This piece closes the drive end of a 23 kg servo motor and bolts it to a gear housing; 20,000 are needed a year, for 55 Nm, oil on the gear side and splashes outside. Measured back from the mounting face, it meets a 180 mm housing bore, four M12 bolts on 215 mm at 45° with 20 mm washers behind, a 52 x 7 mm shaft seal near the face, a bearing of 80 mm outside diameter from 14 to 32 mm that must slide without creeping, its 220 N wave spring in the 2.5 mm before it, and at 48 mm a 192 mm square stack, with corners recessed to 66 mm from both centre lines to clear the M12 bolts, whose 183.96 mm round end stands 3 mm proud. With X right and Y up seen from the gears, M10 screws enter 23 mm at (-54, 85) and its quarter turns, an 8 mm dowel enters 8 mm at (-58, -88), and winding heads outside radius 62 come within 25 mm of the face.

The shape joins a flange, a bearing hub and a deep wall, so at 20,000 a year I die-cast it in A380 and machine only the fits, the joint faces and the holes. The outer wall and the web are about 5 mm, with eight ribs from hub to wall. The ribs end 17 mm behind the face, nearly 8 short of the winding.

Bearing seat and 184 mm stack seat are turned in one chucking, so rotor and stator share an axis. The bearing seat runs from 11.5 to 34 mm and holds spring and bearing. A groove 1.7 mm deep takes a 2 mm O-ring, which grips the outer ring yet lets it slide.

The flange is 192 mm square, cut to a 240 mm circle. Its 12 mm ears are cored from the front beside the bolts and spot-faced 20.2 mm for the washers. The M10 threads are 26 mm deep for 23 mm of screw, and end blind.

The part in build123d (millimetres):

```python
"""Front shield. Z points to the gears, so what lies behind the mounting face has a negative Z."""

from math import cos, hypot, radians, sin, tan
from build123d import *

HALF = 96  # half the width over the flats
RECESS, RECESS_R, RIDGE_R = 66, 10, 7  # corner recesses that clear the flange bolts
FRONT_L = 48
STOCK, BORE_STOCK = 0.5, 0.4
DRAFT_OUT, DRAFT_IN, DRAFT_PIN = 0.7, 1.3, 1.5
DRAFT_SHORT = 3
WALL = 5
LEAD_IN = 0.5
BEARING_FIT = 0.01  # k5 on the shaft, H6 in this shield
FLANGE_D, EAR_T, EAR_R, EAR_BLEND = 240, 12, 5, 1
SPIGOT_D, SPIGOT_H = 180, 4
BOLT_CIRCLE, BOLT_HOLE, BOLT_WALL = 215, 14, 4  # for M12 socket screws
BOLT_SEAT_D, BOLT_SEAT_DEPTH = 20.2, 0.3  # spot face for a washer ISO 7092, on which 40 kN are 250 MPa
EAR_RIM, EAR_POCKET, EAR_FLOOR = 3.5, 7.5, 11.5  # the ears are cored out from the flange face
CAVITY_R, TIE_BOSS_R, DOWEL_BOSS_R = HALF - WALL, 8.5, 7.5
SEAT_D, SEAT_L = 184, 3.5  # centring seat for the stack
TIE_XY = (-54, 85)
TIE_D = 10
TIE_THREAD, TIE_DRILLED = 26, 31
DOWEL_XY = (-58, -88)
DOWEL_D = 8
DOWEL_HOLE_L = 9
FRONT_WEB, RIB_T, RIB_H, RIBS = 6, 3, 11, 8
SEAL = (32, 52, 7)  # DIN 3760
SEAL_AT, SEAL_BOSS_AT, THROAT_D = -8.5, -1, 44
FRONT_BEARING = (40, 80, 18)
SPRING_AT, FRONT_HUB_AT = -11.5, -34
CREEP_GROOVE_AT, CREEP_GROOVE_DEPTH = -24, 1.7  # its O-ring keeps the floating outer ring from creeping
GROOVE_W = 2.8


def polar(radius, angle):
    return radius * cos(radians(angle)), radius * sin(radians(angle))


def pinwheel(point):
    """Four places, a quarter turn apart."""
    x, y = point
    return [(x, y), (-y, x), (-x, -y), (y, -x)]


def circle_of(diameter, count, first=0):
    return [polar(diameter / 2, first + 360 * k / count) for k in range(count)]


def lean(length, angle):
    """What a draft takes over a length."""
    return length * tan(radians(angle))


def outline(corners, plane=Plane.XY):
    """A polygon of (u, v) corners; a third number rounds that corner."""
    points = [corner[:2] for corner in corners]
    clockwise = sum(a[0] * b[1] - a[1] * b[0] for a, b in zip(points, points[1:] + points[:1])) < 0
    with BuildSketch(plane) as sketch:
        Polygon(*(points[::-1] if clockwise else points), align=None)
        for u, v, *radius in corners:
            if radius:
                fillet(sketch.vertices().sort_by_distance((u, v, 0))[0], radius[0])
    return sketch.sketch


def half_section(*corners):
    """(radius, z) corners, to be revolved about Z."""
    return outline(corners, Plane.XZ)


def ring_section(inner_d, outer_d, z0, z1):
    return half_section((inner_d / 2, z0), (outer_d / 2, z0), (outer_d / 2, z1), (inner_d / 2, z1))


def bore_section(diameter, mouth, floor, lead_in=LEAD_IN, angle=45):
    """A bore with a lead-in at its mouth, clear for 1 mm outside it."""
    r, out, flare = diameter / 2, 1 if mouth > floor else -1, lean(lead_in, angle)
    return half_section((0, mouth + out), (r + flare, mouth + out), (r + flare, mouth), (r, mouth - out * lead_in), (r, floor), (0, floor))


def drafted(sketch, wide_at, narrow_at, angle, edge=0):
    """A sketch drawn out along Z with draft; edge rounds its narrow end."""
    with BuildPart() as prism:
        extrude(sketch, abs(narrow_at - wide_at), dir=(0, 0, 1))
        draft(prism.faces().filter_by(Plane.XY, reverse=True), Plane.XY, angle)
        if edge:
            fillet(prism.edges().group_by(Axis.Z)[-1], edge)
    return Pos(0, 0, wide_at) * (prism.part if narrow_at > wide_at else prism.part.mirror(Plane.XY))


def taper_pins(places, diameter, wide_at, narrow_at, angle=DRAFT_PIN, edge=0):
    """Bosses, or the holes that core pins leave."""
    tip = (diameter / 2 - lean(abs(narrow_at - wide_at), angle), narrow_at)
    with BuildPart() as pin:
        revolve(half_section((0, wide_at), (diameter / 2, wide_at), (*tip, edge) if edge else tip, (0, narrow_at)), Axis.Z)
    return [Pos(*place) * pin.part for place in places]


TAP_DRILL = {3: 2.5, 4: 3.3, 5: 4.2, 6: 5, 10: 8.5}
DRILL_POINT = 140


def blind_holes(places, mouth, way, diameter, length, drill, drilled):
    """Tapped or reamed holes along Z: full size for length, then the drill's size and its point."""
    point = drill / 2 / tan(radians(DRILL_POINT / 2))
    steps = [(0, -1), (diameter / 2, -1), (diameter / 2, length), (drill / 2, length), (drill / 2, drilled), (0, drilled + point)]
    with BuildPart() as hole:
        revolve(half_section(*[(r, mouth + way * depth) for r, depth in steps]), Axis.Z)
    return [Pos(*place) * hole.part for place in places]


def through_holes(places, diameter, z0, z1):
    return [Pos(*place, (z0 + z1) / 2) * Solid.make_cylinder(diameter / 2, abs(z1 - z0), Plane.XY.offset(-abs(z1 - z0) / 2)) for place in places]


def body_corners(inset=0):
    """The square with recessed corners that the stack and this shield share."""
    half, wall = HALF - inset, RECESS - inset
    corner = [((half, wall), RIDGE_R - inset), ((wall, wall), RECESS_R + inset), ((wall, half), RIDGE_R - inset)]
    return [(*pinwheel(point)[k], radius) for k in range(4) for point, radius in corner]


def with_bosses(room, bosses, blend):
    """The inside of a wall, less the bosses (place, radius) that stand in its ridges."""
    with BuildSketch() as sketch:
        add(room)
        for place, radius in bosses:
            with Locations(place):
                Circle(radius, mode=Mode.SUBTRACT)
        fillet([v for v in sketch.vertices() if any(abs(hypot(v.X - x, v.Y - y) - radius) < 1e-4 for (x, y), radius in bosses)], blend)
    return sketch.sketch


def cavity_outline(*more_bosses):
    """The inside of the shield."""
    room = outline([(x, y, RECESS_R + 1 if radius > RECESS_R else WALL) for x, y, radius in body_corners(WALL)])
    return with_bosses(room, [*((place, TIE_BOSS_R) for place in pinwheel(TIE_XY)), *more_bosses], 3)


def ear_pockets():
    """Two at each flange bolt."""
    with BuildSketch() as sketch:
        Rectangle(2 * (HALF - EAR_RIM), 2 * (HALF - EAR_RIM))
        Circle(FLANGE_D / 2 - EAR_RIM, mode=Mode.INTERSECT)
        Circle(SPIGOT_D / 2 + EAR_RIM + 0.5, mode=Mode.SUBTRACT)
        with PolarLocations(BOLT_CIRCLE / 2, 4, 45):
            Rectangle(2 * BOLT_HOLE + WALL, 2 * BOLT_WALL, mode=Mode.SUBTRACT)
            with Locations((WALL, 0)):
                SlotCenterToCenter(2 * WALL, BOLT_HOLE + 2 * BOLT_WALL, mode=Mode.SUBTRACT)
        fillet(sketch.vertices(), 1.5)
    return sketch.faces()


FLANGE_BOLTS = circle_of(BOLT_CIRCLE, 4, 45)


def front_shield_casting():
    """Origin on the flange face."""
    rear, floor = -FRONT_L - STOCK, -FRONT_WEB
    seal_r, seat_r, spigot_r = SEAL[1] / 2, FRONT_BEARING[1] / 2, SPIGOT_D / 2
    hub_r = seat_r + WALL
    with BuildSketch() as flange:
        Rectangle(2 * HALF, 2 * HALF)
        Circle(FLANGE_D / 2, mode=Mode.INTERSECT)
        fillet(flange.vertices(), EAR_R)
    with BuildPart() as shield:
        add(drafted(outline(body_corners()), STOCK, rear, DRAFT_OUT))
        revolve(ring_section(0, FLANGE_D + 20, -EAR_T, STOCK), Axis.Z)
        fillet(shield.faces().filter_by(Plane.XY).sort_by(Axis.Z)[1].inner_wires()[0].edges(), EAR_BLEND)
        add(drafted(flange.sketch, STOCK, rear, DRAFT_OUT), mode=Mode.INTERSECT)
        with BuildPart(mode=Mode.SUBTRACT):
            add(drafted(cavity_outline((DOWEL_XY, DOWEL_BOSS_R)), rear, floor, DRAFT_IN, 1.2))
            revolve(half_section((CAVITY_R - 0.3, floor + 1), (CAVITY_R + 0.2, -EAR_FLOOR, 1), (FLANGE_D / 2, -EAR_FLOOR), (FLANGE_D / 2, floor + 1)), Axis.Z, mode=Mode.SUBTRACT)
        add([drafted(pocket, STOCK, -EAR_POCKET, DRAFT_SHORT, 0.8) for pocket in ear_pockets()], mode=Mode.SUBTRACT)
        # Bearing hub and its ribs
        revolve(half_section((0, floor + 1), (hub_r + 4, floor + 1), (hub_r + 4, floor - 0.1), (hub_r + 0.8, floor - 0.1, 2), (hub_r, FRONT_HUB_AT, 1.5), (0, FRONT_HUB_AT)), Axis.Z)
        rib = outline([(hub_r - 2, -RIB_T / 2 - 0.4), (CAVITY_R + 1.5, -RIB_T / 2 - 0.4), (CAVITY_R + 1.5, RIB_T / 2 + 0.4), (hub_r - 2, RIB_T / 2 + 0.4)])
        with PolarLocations(0, RIBS):
            add(drafted(rib, floor + 1, floor - RIB_H, 2, 1))
        # Spigot, and the recess that keeps the wall even round the seal
        revolve(half_section((0, 0), (spigot_r + STOCK + 0.25, 0), (spigot_r + STOCK, SPIGOT_H + STOCK), (0, SPIGOT_H + STOCK)), Axis.Z)
        revolve(half_section((0, SPIGOT_H + 1), (spigot_r - WALL + 0.2, SPIGOT_H + 1), (spigot_r - WALL - 0.2, SEAL_BOSS_AT, 1.5), (hub_r - 1, SEAL_BOSS_AT, 2), (seat_r + 1, floor - 1, 2),
                             (seal_r + WALL + 0.4, floor - 1, 2), (seal_r + WALL, SEAL_BOSS_AT, 1), (0, SEAL_BOSS_AT)), Axis.Z, mode=Mode.SUBTRACT)
        # Cored seats and holes
        add(taper_pins([(0, 0)], 2 * (seal_r - BORE_STOCK), SEAL_BOSS_AT, SEAL_AT + STOCK, DRAFT_SHORT, 0.8), mode=Mode.SUBTRACT)
        add(taper_pins([(0, 0)], 2 * (seat_r - BORE_STOCK), FRONT_HUB_AT, SPRING_AT - STOCK, DRAFT_IN, 0.8), mode=Mode.SUBTRACT)
        add(taper_pins([(0, 0)], THROAT_D, SPRING_AT - 1, SEAL_AT + 1, DRAFT_SHORT), mode=Mode.SUBTRACT)
        add(taper_pins(FLANGE_BOLTS, BOLT_HOLE + 2 * lean(EAR_T + STOCK, 2), STOCK, -EAR_T, 2), mode=Mode.SUBTRACT)
        add(taper_pins(pinwheel(TIE_XY), TAP_DRILL[TIE_D] - 0.4, rear, -EAR_FLOOR, edge=1), mode=Mode.SUBTRACT)
        add(taper_pins([DOWEL_XY], DOWEL_D - 0.6, rear, -EAR_FLOOR, edge=1), mode=Mode.SUBTRACT)
    return shield.part


spigot_r = SPIGOT_D / 2
with BuildPart() as shield:
    add(front_shield_casting())
    # Stack side, turned in one chucking
    revolve(ring_section(0, 4 * HALF, -FRONT_L - 1, -FRONT_L), Axis.Z, mode=Mode.SUBTRACT)
    revolve(bore_section(SEAT_D, -FRONT_L, -FRONT_L + SEAT_L), Axis.Z, mode=Mode.SUBTRACT)
    revolve(bore_section(FRONT_BEARING[1] + BEARING_FIT, FRONT_HUB_AT, SPRING_AT, 1), Axis.Z, mode=Mode.SUBTRACT)
    revolve(ring_section(0, FRONT_BEARING[1] + 2 * CREEP_GROOVE_DEPTH, CREEP_GROOVE_AT, CREEP_GROOVE_AT + GROOVE_W), Axis.Z, mode=Mode.SUBTRACT)
    # Flange face, spigot and seal bore
    revolve(half_section((2 * HALF, 0), (spigot_r, 0), (spigot_r, SPIGOT_H - LEAD_IN), (spigot_r - LEAD_IN, SPIGOT_H), (0, SPIGOT_H), (0, SPIGOT_H + 1), (2 * HALF, SPIGOT_H + 1)), Axis.Z, mode=Mode.SUBTRACT)
    revolve(bore_section(SEAL[1], SEAL_BOSS_AT, SEAL_AT), Axis.Z, mode=Mode.SUBTRACT)
    add(blind_holes(pinwheel(TIE_XY), -FRONT_L, 1, TIE_D, TIE_THREAD, TAP_DRILL[TIE_D], TIE_DRILLED), mode=Mode.SUBTRACT)
    add(blind_holes([DOWEL_XY], -FRONT_L, 1, DOWEL_D, DOWEL_HOLE_L, DOWEL_D - 0.2, DOWEL_HOLE_L + 2), mode=Mode.SUBTRACT)
    add(through_holes(FLANGE_BOLTS, BOLT_SEAT_D, -FRONT_L, BOLT_SEAT_DEPTH - EAR_T), mode=Mode.SUBTRACT)

result = shield.part
```
